In an overhead fibre raceway, this fitting lets patch cords run straight on or turn 90° down, never tighter than 30 mm radius, and carries 75 N of cords and 50 N of hanging channel at up to 45 °C, to UL 94 V-0. Its two run ports and its downward port, open to the front, continue a U-channel 120 mm wide and 102 mm deep inside, with 3 mm walls leaning out 1° and 12 mm corners; couplers bear 14 mm outside those walls and pull M5 nuts, 18 mm square and 5 mm thick, with 500 N each, one per side 25 mm below the rim and, on the run only, two under the floor 26 mm either side of centre. The nuts enter from the port and travel 40 mm, their screws stand 4 mm past them, and 10,000 fittings a year must each fit within 350 mm along the run, 220 mm front to back and 200 mm high.

Cords may drop from either side, so the floor and both front walls turn into the drop on one blended 40 mm radius. The drop's back sits 18 mm in front of the run's centreline: the depth stays at 198 mm, and some floor remains for through cords.

Flame-retardant rigid PVC, injection moulded, gives these curves and the nut slots in one piece. Walls are 3.0 mm at the ports and 3.4 mm in mid-run.

Ten lugs, each a pair of rails, hold the nuts. Their slots open toward the port, so steel can be drawn out of them, and taper from 19.3 x 5.9 to 18.5 x 5.5 mm, which still passes the nut. The 3 mm lips keep parallel faces because they are clamped. Ribs hold the nut off the wall to give the screw room.

Two lugs suffice on the drop: at a friction of 0.3 they hold 2 x 500 x 0.3 = 300 N against 50 N. The sprue pad is under the floor, away from the cords.

The part in CadQuery (millimetres):

```python
"""Tee."""

from math import radians, tan
import cadquery as cq

LENGTH, HEIGHT = 300, 180
DRAFT = 0.5  # down the drop, on the lugs' free faces and on the outside of the run's ends
SHUT_OFF = 3  # degrees, where a slide closes along other steel
PORT_WIDTH, PORT_DEPTH, WALL = 120, 102, 3  # width and depth inside, from the floor
PORT_CORNER, PORT_LEAN = 12, 1  # inside radius; degrees that each wall leans out
DROP_BACK = 18  # from the middle of the run forward to the back of the drop
BEND = 40  # radius that the cords lie on, over the floor's edge and round the front walls
EDGE_ROUND, TIP_ROUND = 1, 2  # every edge on the cords' side; the top corners of the drop and its lugs
SEAM_BEND, SEAM_BELOW_RIM = BEND + 0.5, 18  # the seam on each front wall, as the edge of a raised band
SEAM_SIDE, SEAM_FRONT = 75, 80  # where it runs up to the rim
LUG_LENGTH, LUG_WIDTH, LUG_HEIGHT = 45, 24, 14  # sizes across a lug hold at the port
SLOT_WIDTH, LIP_GAP = 19.3, 12.8
LIP, NUT_ROOM, RIB = 3, 5.9, 1.7  # from a rail's tip toward the wall; the nut has 18.5 x 5.5 at the inner end
ROOT_ROUND, SLOT_ROUND, LEAD_IN = 0.8, 0.5, 0.5  # at the wall, inside the slot, at its mouth
LUG_SUNK = 1.5  # a rail's root lies this far inside its wall
LUG_BELOW_RIM, FLOOR_LUG_PITCH = 25, 52
SPRUE_BACK, SPRUE_PAD, SPRUE_PAD_HEIGHT = 32, 9, 1.5  # under the floor, clear of cords and ports
SPRUE_DRILL, DRILL_POINT = 7.5, 118  # the dimple that is left where the sprue was


def slope(angle):
    return tan(radians(angle))


FLOOR, FRONT = HEIGHT - PORT_DEPTH, -DROP_BACK - PORT_DEPTH
LUG_START = LENGTH / 2 - LUG_LENGTH
LUG_RISE = PORT_DEPTH - LUG_BELOW_RIM
LUG_FOOT = PORT_WIDTH / 2 + WALL + LUG_RISE * slope(PORT_LEAN)
SWELL = LUG_LENGTH * slope(DRAFT)  # by which the run's wall thickens from its ports inward
SPRUE_FACE = FLOOR - WALL - SWELL - SPRUE_PAD_HEIGHT
RUN = cq.Location(cq.Plane(origin=(0, 0, FLOOR), xDir=(0, 1, 0), normal=(1, 0, 0)))
DROP = cq.Location(cq.Plane(origin=(0, -DROP_BACK, 0), xDir=(1, 0, 0), normal=(0, 0, -1)))
# Each of these planes cuts off what lies on its normal's side.
RUN_LUG_END = cq.Plane(origin=(LUG_START, 0, HEIGHT), xDir=(0, 1, 0), normal=(-1, 0, -slope(DRAFT)))
DROP_LUG_END = cq.Plane(origin=(LUG_FOOT + LUG_HEIGHT, 0, LUG_LENGTH), xDir=(0, 1, 0), normal=(slope(SHUT_OFF), 0, 1))
SEAM = cq.Plane(origin=(SEAM_SIDE, -SEAM_FRONT, 0), xDir=(0, 0, 1), normal=(slope(SHUT_OFF), -1, 0))


def beyond(plane):
    """All that lies on the normal's side of a plane."""
    return cq.Workplane(plane).box(2 * LENGTH, 2 * LENGTH, 2 * LENGTH, centered=(True, True, False))


def follows(edge, body):
    """Whether an edge runs along the surface of a body."""
    middle = cq.Vertex.makeVertex(*edge.positionAt(0.5).toTuple())
    return middle.distance(body.val()) < 0.01


def tapered(section, length):
    """A section drawn out along z, with draft: it narrows toward +z."""
    return cq.Workplane("XY").placeSketch(section).extrude(length, taper=DRAFT)


def port_section(skin, growth=0):
    """The filled U of a port, grown by skin and running on past the rim; growth makes up for draft."""
    half = PORT_WIDTH / 2 + skin + growth * slope(45 - PORT_LEAN / 2)
    bottom, top = -skin - growth, PORT_DEPTH + 2 * WALL
    flare = (top - bottom) * slope(PORT_LEAN)
    return (
        cq.Sketch()
        .polygon([(-half, bottom), (half, bottom), (half + flare, top), (-half - flare, top), (-half, bottom)])
        .vertices("<Y")
        .fillet(PORT_CORNER + skin + growth)
    )


def trough(skin, bend=BEND):
    """The right half of run and drop, filled, blended and overlong: the cords' room, or with a skin the outside."""
    run = port_section(skin + SWELL if skin else 0)
    reach = HEIGHT + 4 * WALL
    drop = tapered(port_section(skin, reach * slope(DRAFT)), 2 * reach).translate((0, 0, -reach))
    middle = cq.Workplane("XY").placeSketch(run).extrude(LUG_START)
    if skin:
        end = tapered(run, LUG_LENGTH)
    else:
        end = cq.Workplane("XY").placeSketch(run).extrude(LENGTH / 2)
    return (
        cq.Workplane(obj=drop.val().moved(DROP))
        .intersect(cq.Workplane("XY").box(LENGTH, LENGTH, 4 * HEIGHT, centered=(False, True, True)))
        .union(cq.Workplane(obj=middle.val().moved(RUN)))
        # where the drop meets the run's floor and front wall
        .edges(cq.selectors.BoxSelector((1, -80, FLOOR - 18), (75, 0, HEIGHT)))
        .fillet(bend - skin)
        .union(cq.Workplane(obj=end.val().moved(RUN * cq.Location((0, 0, LUG_START)))))
    )


def lug():
    """Two overlong rails on y = 0, from a port at z = 0: each a web with a lip at its tip and a rib behind the nut."""
    outer, inner, gap, under_lip = LUG_WIDTH / 2, SLOT_WIDTH / 2, LIP_GAP / 2, LUG_HEIGHT - LIP
    rib_top = under_lip - NUT_ROOM
    rib_foot = rib_top - RIB

    def section(z):
        # Coupler and nut clamp the lip, so its two faces stay parallel to the channel; all others take the draft.
        g = -z * slope(DRAFT)
        flare = (LUG_HEIGHT + LUG_SUNK + g) * slope(DRAFT)
        return [
            (inner - g, -LUG_SUNK - g, z),
            (outer + g + flare, -LUG_SUNK - g, z),
            (outer + g, LUG_HEIGHT, z),
            (gap - g, LUG_HEIGHT, z),
            (gap - g, under_lip, z),
            (inner - g, under_lip, z),
            (inner - g, rib_top + g, z),
            (gap - g, rib_top + g, z),
            (gap - g, rib_foot - g, z),
            (inner - g, rib_foot - g, z),
        ]

    near, far = section(0), section(-LUG_LENGTH - WALL)
    outlines = [near, far] + [[near[i - 1], near[i], far[i], far[i - 1]] for i in range(len(near))]
    faces = [cq.Face.makeFromWires(cq.Wire.makePolygon(points, close=True)) for points in outlines]
    rail = (
        cq.Workplane(obj=cq.Solid.makeSolid(cq.Shell.makeShell(faces)))
        .edges()
        .filter(lambda e: e.Length() > LUG_LENGTH and abs(e.Center().x - inner) < 1 and e.Center().y > 0)
        .fillet(SLOT_ROUND)
        .edges(cq.selectors.NearestToPointSelector((inner, under_lip - NUT_ROOM / 2, 0)))
        .chamfer(LEAD_IN)  # runs on round the nut
    )
    return rail.union(rail.mirror("YZ")).val()


# Lug seats on a port's profile. The run's left wall is its front, and its right wall the rear.
left_seat, right_seat = (
    cq.Location((side * LUG_FOOT, LUG_RISE, 0), (0, 0, 1), -side * 90) for side in (-1, 1)
)
floor_seats = [cq.Location((side * FLOOR_LUG_PITCH / 2, -WALL, 0), (0, 0, 1), 180) for side in (-1, 1)]

rails = lug()
run_port = RUN * cq.Location((0, 0, LENGTH / 2))
run_lugs = cq.Workplane(
    obj=cq.Compound.makeCompound([rails.moved(run_port * seat) for seat in (left_seat, right_seat, *floor_seats)])
).cut(beyond(RUN_LUG_END))  # the rear lug ends where the others do

drop_lug = (
    cq.Workplane(obj=rails.moved(DROP * right_seat))
    .cut(beyond(DROP_LUG_END))
    .edges()
    .filter(lambda e: e.Length() > LUG_HEIGHT and e.Center().z > LUG_LENGTH - WALL)
    .fillet(TIP_ROUND)
)
lugs = run_lugs.union(drop_lug)

# on the wall's turn; it fades out before the lug
rim_band = (
    cq.Workplane("XY", origin=(0, FRONT, HEIGHT - SEAM_BELOW_RIM))
    .box(LUG_START, -FRONT, SEAM_BELOW_RIM, centered=False)
    .intersect(trough(WALL, SEAM_BEND))
    .cut(beyond(SEAM))
)

# the right half, mirrored
room = trough(0)
shell = (
    trough(WALL)
    .union(rim_band)
    .intersect(cq.Workplane("XY").box(2 * LENGTH, -2 * FRONT, HEIGHT, centered=(True, True, False)))
    .edges(">Z and <Y")
    .fillet(TIP_ROUND)
    .cut(room)
)


def at_opening(edge):
    """Whether an edge lies at the rim, at a port or at the drop's front."""
    p = edge.positionAt(0.5)
    return (
        p.x > LENGTH / 2 - EDGE_ROUND
        or p.y < FRONT + EDGE_ROUND
        or p.z < EDGE_ROUND
        or p.z > HEIGHT - EDGE_ROUND
    )


shell = shell.edges().filter(lambda e: at_opening(e) and follows(e, room)).fillet(EDGE_ROUND)

# Roots are rounded along every rail, and round the top of the drop's, where the vertical channel hangs.
half = (
    shell.union(lugs)
    .edges()
    .filter(lambda e: e.Length() > LUG_WIDTH or WALL < e.Center().z < LUG_LENGTH + WALL)
    .filter(lambda e: follows(e, lugs) and follows(e, shell))
    .fillet(ROOT_ROUND)
)

sprue_pad = (
    cq.Workplane("XY", origin=(0, SPRUE_BACK, SPRUE_FACE)).circle(SPRUE_PAD / 2).extrude(2 * SPRUE_PAD_HEIGHT)
)
dimple = cq.Solid.makeCone(
    SPRUE_DRILL / 2, 0, SPRUE_DRILL / 2 / slope(DRILL_POINT / 2), cq.Vector(0, SPRUE_BACK, SPRUE_FACE)
)

result = half.union(half.mirror("YZ")).union(sprue_pad).cut(cq.Workplane(obj=dimple))
```
